- Female contact in a gel tank's lid. It joins a supply lead to the tank's 4 mm pin each time the lid goes on, at up to 300 V and 300 mA.
- Datum: z = 0 at the contact's mouth, running up into its insulator.
- Insulator: acetal, with a 7 mm bore from z = 0 to a shoulder at z = 16. Above that is a 4.2 mm room, with a ferrule on the lead from z = 20.
- Pin with the lid seated: tip at z = 12. Four spring leaves, 4.3 mm over their crown, touch at about z = 9.7. The 3.9 mm shank ends below the mouth.
- Lead: stranded copper, soldered on before the contact goes into the insulator from below.
- Leaves press with about 2.3 N each and drag with about 3.5 N in all, both ways.
- Damp air and buffer vapour; wiped with detergent or dilute bleach, then rinsed.
- Needed: 600 a year.

This contact must grip a sprung pin, take solder and stay put in plastic. C360 brass conducts, solders and turns quickly from bar. Nickel plating keeps the bore from tarnishing in damp air, though bleach must still be rinsed off.

The bore is 4 mm, so it squeezes the 4.3 mm crown. It is 14.5 mm deep and leaves 2.5 mm beyond the pin's tip; under 12 mm, the pin would hold the lid up. A 0.7 mm chamfer at the mouth closes the leaves as they enter.

The body is 16 mm long and 7.08 mm across, knurled and pressed into the 7 mm bore. The insulator's shoulder takes the push of the pin, and the knurled fit takes the 3.5 N pull.

A 3.2 mm tail stands 3 mm above the body and stops 1 mm short of the ferrule. Its 1.6 mm solder cup is blind, with 1 mm of brass left above the bore, so solder can't run into the contact.

The model, in OpenSCAD:

```openscad
// Socket. 4 mm socket, knurled and pressed into the connector, with a solder cup in its tail.

$fn = 96;

EDGE = 0.5;  // chamfer on turned pieces
PRESS = 0.08;  // interference in acetal, before the seat is knurled
CONTACT_D = 4;
CUP_D = 1.6;
CUP_L = 3;
SOCKET_D = 7;
SOCKET_L = 16;
SOCKET_DEEP = 14.5;
LEAD_IN = 0.7;
TAIL_D = 3.2;

r = (SOCKET_D + PRESS) / 2;
bore = CONTACT_D / 2;
top = SOCKET_L + CUP_L;

// A half section of [radius, z] points, turned about z.
module turned(points) {
    rotate_extrude()
        polygon(points);
}

turned([
    [bore + LEAD_IN, 0],
    [r, 0],
    [r, SOCKET_L - EDGE],
    [r - EDGE, SOCKET_L],
    [TAIL_D / 2, SOCKET_L],
    [TAIL_D / 2, top],
    [CUP_D / 2, top],
    [CUP_D / 2, SOCKET_L],
    [0, SOCKET_L - 0.5],
    [0, SOCKET_DEEP],
    [bore, SOCKET_DEEP],
    [bore, LEAD_IN]
]);
```
